- Three of these close each end of a motor's laminated stator. Together they form the recess that centres the end castings.
- Castings: a round spigot on the shaft axis, 51.4 mm across and 1.3 mm high. The motor's air gap is only 0.45 mm, so centring play must be a few hundredths.
- Laminations: 57.2 mm square, 4 mm corners, 0.5 mm thick, made in a press that locks sheets together by 2 mm pegs at ±20.4 mm each way from the axis. The pegs point to the rear casting, which has a 4.8 mm hole round each.
- Two M3 tie screws pass at (−24.8, 24.8) and (24.8, −24.8) mm, and clamp with 2,100 N each.
- A 3 mm dowel at (24.8, 24.8) mm must let the stator on one way only.
- The edges are part of the motor's outside wall.
- 72,000 a year.

Turning a recess into a finished stack would smear the sheets together and leave chips near the winding. Sheets with a large bore give the same recess straight from the press, so these are stamped from the laminations' own strip.

The bore is 51.46 mm, which leaves 0.03 mm of play round the spigot. Three sheets of 0.5 mm make 1.5 mm of depth, 0.2 mm more than the spigot needs, so the castings seat on the face. The rim is 2.87 mm wide at its narrowest, in the middle of each side.

Four half-sheared pegs, 0.3 mm high, lock into the next sheet; 2.1 mm of metal stays between each peg and the bore. On every sheet, the pegs would also lock each stack to its neighbour in the press. So the rearmost sheet of every stack, one in six of these, has 2 mm holes in their place, from punches that the press brings in once a stack. The program builds that sheet as `rearmost`, and the other five as its result. The screw holes are 3.4 mm. There is a single dowel hole of 3.1 mm, so a stator turned half round will not go on. Turned a quarter, though, it would slip on, with the dowel in a 3.4 mm screw hole, and only a tie screw that stopped at its blank corner would show the mistake. No hole that passes an M3 screw keeps out a 3 mm dowel. So two 3 mm guide rods that stand higher than the dowel are screwed into the front casting's tie-screw threads before the stator goes on. Turned a quarter either way, its blank corner lands on one of them, so dowel and rods together let it on one way only. The rods come out before the rear casting goes on.

CAD program (CadQuery, mm):

```python
"""End sheet. Three at each end of the stack; their bore takes the spigot, and their one dowel hole keeps out a stator turned half round."""

import cadquery as cq

SIDE, CORNER = 57.2, 4
SCREW_XY = 24.8  # two tie screws on one diagonal, the dowel on the other
SPIGOT_D = 51.4
TIE_HOLE = 3.4
DOWEL_HOLE = 3.1
SHEET = 0.5
INTERLOCK_XY, INTERLOCK_D, INTERLOCK_H = 20.4, 2, 0.3
END_BORE = SPIGOT_D + 0.06


def corners(xy):
    return [(xy, xy), (-xy, xy), (-xy, -xy), (xy, -xy)]


EARS, TIES = corners(SCREW_XY)[::2], corners(SCREW_XY)[1::2]
DOWEL_AT = EARS[0]
INTERLOCKS = corners(INTERLOCK_XY)


def interlocked(sheet):
    """A sheet with four half-sheared pegs, which the die presses into the pits of the next sheet"""
    pits = cq.Workplane("XY").pushPoints(INTERLOCKS).circle(INTERLOCK_D / 2).extrude(INTERLOCK_H)
    pegs = pits.translate((0, 0, SHEET))
    return sheet.union(pegs).cut(pits)


sheet = (
    cq.Workplane("XY")
    .rect(SIDE, SIDE)
    .extrude(SHEET)
    .edges("|Z")
    .fillet(CORNER)
    .cut(cq.Workplane("XY").pushPoints(TIES).circle(TIE_HOLE / 2).extrude(SHEET))
    .cut(cq.Workplane("XY").pushPoints([DOWEL_AT]).circle(DOWEL_HOLE / 2).extrude(SHEET))
    .cut(cq.Workplane("XY").circle(END_BORE / 2).extrude(SHEET))
)

result = interlocked(sheet)
```
